Lower end of a posable figure's left upper arm, 150 a year. It carries the forearm and turns about the arm's steel bone. Heights are above the elbow axis, which lies 3.5 mm ahead of the bone's axis.

- Bone: its 3 mm end reaches down to 4.2 mm.
- A strut anchor fixed to the bone ends at 8.5 mm. Its dog reaches down to 6.2 mm, between radii of 2.7 and 4.5 mm, and is 70° wide, centred on the arm's inner side. The fork turns ±45° against it, and the dog must end that travel.
- Forearm tongue: 3 mm thick, 3.7 mm radius, on an M3 screw. At 0° its rear shoulder is level with the axis, and must be stopped there. It bends to 130°.
- Side cover: on a plane 3.7 mm outward, with 1.6 mm thread-forming screws at heights 6.1 and 2.6 mm, 3.6 and 2.5 mm behind the bone.
- The elbow must hold 0.03 N m.

With a slot, a blind bore and a curved groove in a piece 12 mm high, I choose printed PA12.

The fork's slot is 3.08 mm wide, so the screw has only 0.08 mm to close. The cheeks are 2.16 mm thick and end at the cover's plane. At a mean radius of 2.6 mm and friction of 0.25, 0.03 N m needs about 23 N, which an M3 screw gives easily.

The body ends flat at the height of the elbow's axis. Behind the slot this end meets the tongue's shoulder, so the arm stops when it is straight.

On top, the bone's end runs in a 3.1 mm bore. The dog's groove round it is 2.1 mm deep and spans 160°: 70° for the dog and 90° of travel. Its end faces are the stops. A wall of 0.95 mm remains between bore and groove. Two 1.25 mm pilots take the cover's screws, so cover and fork turn together.

The part in build123d (millimetres):

```python
"""Elbow fork left.

The origin lies on the bone's axis at the shoulder's pivot; x points outward, y up the arm and z ahead.
The elbow's axis, from which heights are counted, runs along x at y = -40.5, z = 3.5.
"""

from math import cos, radians, sin
from build123d import *

def both(half):
    """The span from -half to half."""
    return (-half, half)


UPPER_ARM = 40.5
ELBOW_AHEAD = 3.5  # the elbow's axis lies ahead of the bones, so that the arm folds
ARM_TWIST = both(45)
GAP = 0.2  # between printed faces that pass each other
LEAD = 0.3  # lead-in of bores and tongues
SLIP = 0.04  # to each side of a tongue in its fork, until the screw draws the cheeks shut
M3_HOLE = 3.2
TAPPER_PILOT = 1.25
BONE_D = 4
HUMERUS = dict(collar=-27, seat=-32, end=-36.3, pilot=3)  # where each step ends
LIMB_PLAN = [(2.7, 3.7), (3.7, 2.7), (3.7, -2.6), (2.6, -3.7), (-2, -3.7), (-5.2, -1.2), (-5.2, 3.7)]
COVER_SCREW_Z = -3.6
ANCHOR_R, DOG_R, DOG_HALF, DOG_H = 4.5, 2.7, 35, 2  # the dog under an anchor ends the twist: inner radius, half its angle, and its reach into the lower block
ARM_COVER_SCREWS = [(y, COVER_SCREW_Z) for y in (-14, -21.5, -34.4)] + [(-37.9, -2.5)]
ELBOW_R, ELBOW_TONGUE, ELBOW_HALF = 3.7, 1.5, 3.7
PLANES = {"x": Plane.YZ, "y": Plane.ZX, "z": Plane.XY}
ADD = Mode.ADD
CUT = Mode.SUBTRACT
ORIGIN, FAR = (0, 0), 100
THROUGH = both(FAR)


def polar(centre, along, angle, across=0):
    """The point so far along a ray from centre, and so far to its left."""
    c, s = cos(radians(angle)), sin(radians(angle))
    return (centre[0] + along * c - across * s, centre[1] + along * s + across * c)


def inset(outline, by):
    """The outline with every edge moved inward."""
    turn = 1 if sum(a[0] * b[1] - b[0] * a[1] for a, b in zip(outline, outline[1:] + outline[:1])) > 0 else -1
    moved = []
    for before, point, after in zip(outline[-1:] + outline[:-1], outline, outline[1:] + outline[:1]):
        a, b = (Vector(point) - Vector(before)).normalized(), (Vector(after) - Vector(point)).normalized()
        mitre = Vector(-a.Y - b.Y, a.X + b.X) * (turn * by / (1 + a.dot(b)))
        moved.append((point[0] + mitre.X, point[1] + mitre.Y))
    return moved


def profile(axis, at, outline):
    with BuildSketch(PLANES[axis].offset(at)) as sketch:
        Polygon(*outline, align=None)
    return sketch.sketch


def pull(axis, sketch, span, mode=ADD):
    extrude(sketch, amount=span[1] - span[0], dir=PLANES[axis].z_dir, mode=mode)


def pad(axis, outline, span, bevel=(0, 0), mode=ADD):
    """An outline extruded along an axis, its edges bevelled at the near and the far end."""
    if not any(bevel):
        return pull(axis, profile(axis, span[0], outline), span, mode)
    levels = [(span[0], bevel[0]), (span[0] + bevel[0], 0), (span[1] - bevel[1], 0), (span[1], bevel[1])]
    loft([profile(axis, at, inset(outline, by)) for at, by in dict.fromkeys(levels)], ruled=True, mode=mode)


def boss(axis, centres, d, span, mode=ADD):
    with BuildSketch(PLANES[axis].offset(span[0])) as sketch:
        with Locations(*centres):
            Circle(d / 2)
    pull(axis, sketch.sketch, span, mode)


def holes(axis, centres, d, span=THROUGH):
    boss(axis, centres, d, span, CUT)


def turned(outline):
    """A solid of revolution about z from an outline of (radius, z)."""
    with BuildPart() as body:
        with BuildSketch(Plane.XZ):
            Polygon(*outline, align=None)
        revolve(axis=Axis.Z)
    return body.part


def bores(axis, centres, d, mouth, end):
    """Holes from mouth to end, with a lead-in at the mouth."""
    way = 1 if end > mouth else -1
    tool = turned([(0, mouth), (d / 2 + LEAD, mouth), (d / 2, mouth + way * LEAD), (d / 2, end), (0, end)])
    add([PLANES[axis].location * Pos(*centre) * tool for centre in centres], mode=CUT)


def sector(axis, toward, half, radii, span, centre=ORIGIN, mode=ADD):
    """A part of a ring, half degrees to each side of that angle: a stop key, or the groove in which it runs."""
    inner, outer = ([polar(centre, r, toward + way * half) for way in (-1, 0, 1)] for r in radii)
    with BuildSketch(PLANES[axis].offset(span[0])) as sketch:
        with BuildLine():
            ThreePointArc(*inner)
            ThreePointArc(*outer)
            Line(inner[0], outer[0])
            Line(inner[2], outer[2])
        make_face()
    pull(axis, sketch.sketch, span, mode)


def cheeks(axis, centre, r, inside, outside, bore, play=GAP):
    """The two outer leaves of a hinge, with room between them for the tongue."""
    boss(axis, [centre], 2 * r, both(outside))
    holes(axis, [centre], 2 * (r + play), both(inside))
    holes(axis, [centre], bore)


def cover_pilots(screws):
    holes("x", screws, TAPPER_PILOT, (-0.8, FAR))


def bone_socket(bone, top, twist):
    """In the lower block: the bore for the bone's pilot, and the arc in which the anchor's dog runs."""
    bores("y", [ORIGIN], bone["pilot"] + 0.1, top, bone["end"] - GAP)
    inner = DOG_R - GAP if bone["pilot"] < BONE_D else 1  # round a thick pilot no wall would be left
    sector("y", 270, twist[1] + DOG_HALF, (inner, 2 * ANCHOR_R), (top - DOG_H - 0.1, top + 1), mode=CUT)


elbow, top = (-UPPER_ARM, ELBOW_AHEAD), HUMERUS["seat"] - 0.3
with BuildPart() as fork:
    pad("y", LIMB_PLAN, (-UPPER_ARM, top), (0, 0.4))
    pad("x", [(top - 1, 0), (top - 1, 3.7), (elbow[0] + 4.6, 5.35), elbow, (elbow[0], 0)], both(ELBOW_HALF - 0.9))
    pad("x", [(elbow[0] - 1, -2.8), (elbow[0], -2.8), (elbow[0] + 3, -5.3), (elbow[0] - 1, -5.3)], THROUGH, mode=CUT)
    cheeks("x", elbow, ELBOW_R, ELBOW_TONGUE + SLIP, ELBOW_HALF, M3_HOLE)
    bone_socket(HUMERUS, top, ARM_TWIST)
    cover_pilots(ARM_COVER_SCREWS[2:])

result = fork.part
```
